Staff push a dead delivery robot by a groove round its back. This part lines the groove and holds the service sockets.

Requirements, in mm from the floor under the robot's middle (x right, y rear, z up):

- The groove opens between the lower cover's edge at z = 222 and the upper cover's underside at z = 247. It runs round both rear corners and ends at y = 150, where the upper cover steps down to z = 228.
- The lower cover's outside is at y = 244 with corners of R84 about (±123, 160); it is 3 thick.
- Fingers need at least 30 of depth, and push with 70 N.
- A steel deck at z = 186 offers M4 threads at (±76, 186), reached only from above.
- The socket panel, 109.6 wide, 24 high and 18 deep, stands at z = 222 with its face at y = 207. Its 2.9 mm tapping screws are at (±48, 182).
- Wet cloths daily; 2,000 a year.

The lining is one ABS moulding: a 2.5 mm floor level with the cover's edge, and an upright wall 36 mm in from the outside. That leaves room for fingers. The wall follows the corners, so the groove can be gripped from the side too.

Above and toward the covers it keeps gaps of about 0.5 mm, enough for moulded parts to meet without rubbing. At the groove's two ends the wall stops 2 mm short of the upper cover's step. Under that step the gap is too large: the floor lies at z = 222 and the cover at z = 228, so a slot 6 mm high leads into the robot, and a wet cloth can press water through it. A rib 2 mm thick must be added across each end of the floor, up to z = 230, so that it overlaps the step by 2 mm.

The deck lies 33.5 mm below the floor's underside. Two hollow wells reach down to it, with the M4 screws sunk inside, so a long key fastens them from above and the push has a short way into the steel.

The wall is cut away over 110 mm for the socket panel, and the floor runs on behind it as a shelf with two screw bosses beneath. All walls and wells are drafted along one upright pull, so the mould needs no slide.

CAD program (OpenSCAD, mm):

```openscad
// Grip lining.

$fn = 96;

WALL = 3;
THIN_WALL = 2.5;
SEAM = 0.5;  // gap between two covers
DRAFT = 1;
EDGE_DRAFT = 0.6;
CORNER_X = 123;  // centres of the four corners in plan
CORNER_Y = 160;
SKIRT_R = 84;
SKIRT_X = 210;  // the skirt is widest where its halves meet
SKIRT_SEAM_Y = -31;
GRIP_Z = 222;
GRIP_TOP_Z = 247;
GRIP_Y = 150;
GRIP_DEPTH = 36;
PLATE = 3;
CLEAR = 4.5;  // M4, ISO 273 medium
BOSS_D = 6.4;
PILOT = 2.4;
LIDAR_DECK_Z = 183;
LIDAR_DECK_TOP = LIDAR_DECK_Z + PLATE;
GRIP_WELLS = [[-76, 186], [76, 186]];
PORT_W = 110;
PORT_SCREWS = [[-48, 182], [48, 182]];

under = GRIP_Z - THIN_WALL;
wall_r = SKIRT_R - GRIP_DEPTH;
height = GRIP_TOP_Z - SEAM - GRIP_Z;
eps = 0.01;
large_fn = 240;  // facets of the large corners

// A side outline (y, z) drawn through the robot's width.
module across(points, half = 300) {
    rotate([90, 0, 90])
        linear_extrude(2 * half, center = true)
            polygon(points);
}

// A round boss or hole; a taper widens it as it goes.
module peg(diameter, length, taper = 0) {
    cylinder(h = length, r1 = diameter / 2, r2 = diameter / 2 + length * tan(taper));
}

// The robot's plan, with corners of that radius about the four centres; a taper narrows it as it rises.
module tower_body(radius, bottom, top, taper = 0) {
    hull()
        for (x = [-CORNER_X, CORNER_X], y = [-CORNER_Y, CORNER_Y])
            translate([x, y, bottom])
                cylinder(h = top - bottom, r1 = radius, r2 = radius - (top - bottom) * tan(taper), $fn = large_fn);
}

// Outside of a sunk screw seat.
module well(depth) {
    peg(14, depth, DRAFT);
}

module well_bore(depth) {
    translate([0, 0, THIN_WALL]) peg(9.4, depth, DRAFT);
    translate([0, 0, -1]) peg(CLEAR, THIN_WALL + 2);
}

// Plan of the smooth skirt; its sides lean in for draft.
module skirt_plan(inset) {
    reach_x = SKIRT_X - CORNER_X;
    reach_y = CORNER_Y - SKIRT_SEAM_Y;
    lean = acos(SKIRT_R / norm([reach_x, reach_y])) - atan2(reach_y, reach_x);
    open_x = SKIRT_X - inset / cos(lean) + 10 * tan(lean);
    open_y = SKIRT_SEAM_Y - 10;
    hull() {
        polygon([[-open_x, open_y], [open_x, open_y], [CORNER_X, CORNER_Y], [-CORNER_X, CORNER_Y]]);
        for (x = [-CORNER_X, CORNER_X])
            translate([x, CORNER_Y]) circle(SKIRT_R - inset, $fn = large_fn);
    }
}

// Notch for the service ports.
module port_notch() {
    translate([0, 230, 0])
        rotate([90, 0, 0])
            linear_extrude(230)
                polygon([
                    [-PORT_W / 2, GRIP_Z - 2 * eps],
                    [PORT_W / 2, GRIP_Z - 2 * eps],
                    [PORT_W / 2 + 0.5, GRIP_TOP_Z],
                    [-PORT_W / 2 - 0.5, GRIP_TOP_Z]
                ]);
}

// Shelf behind the wall.
module shelf() {
    translate([0, CORNER_Y + wall_r - 18, under])
        linear_extrude(THIN_WALL)
            offset(r = 8)
                square([2 * GRIP_WELLS[1][0] + 26 - 16, 34 - 16], center = true);
}

module flange_and_wall() {
    difference() {
        union() {
            translate([0, 0, under])
                linear_extrude(THIN_WALL)
                    skirt_plan(WALL + SEAM);
            difference() {
                tower_body(wall_r, GRIP_Z - eps, GRIP_Z + height, EDGE_DRAFT);
                port_notch();
            }
        }
        tower_body(wall_r - THIN_WALL - 0.2, under - 1, under + height + 4, -EDGE_DRAFT);
        across([
            [-250, 0],
            [GRIP_Y + 1, 0],
            [GRIP_Y + 1, under],
            [GRIP_Y + 2, GRIP_TOP_Z],
            [-250, GRIP_TOP_Z]
        ]);
    }
}

module grip_lining() {
    difference() {
        union() {
            flange_and_wall();
            shelf();
            for (p = PORT_SCREWS)
                translate([p[0], p[1], under - 6]) peg(BOSS_D, 6 + eps, DRAFT);
            for (p = GRIP_WELLS)
                translate([p[0], p[1], LIDAR_DECK_TOP]) well(under - LIDAR_DECK_TOP + 1);
        }
        for (p = PORT_SCREWS)
            translate([p[0], p[1], under - 6 - eps]) peg(PILOT, 10);
        for (p = GRIP_WELLS)
            translate([p[0], p[1], LIDAR_DECK_TOP]) well_bore(36);
    }
}

grip_lining();
```
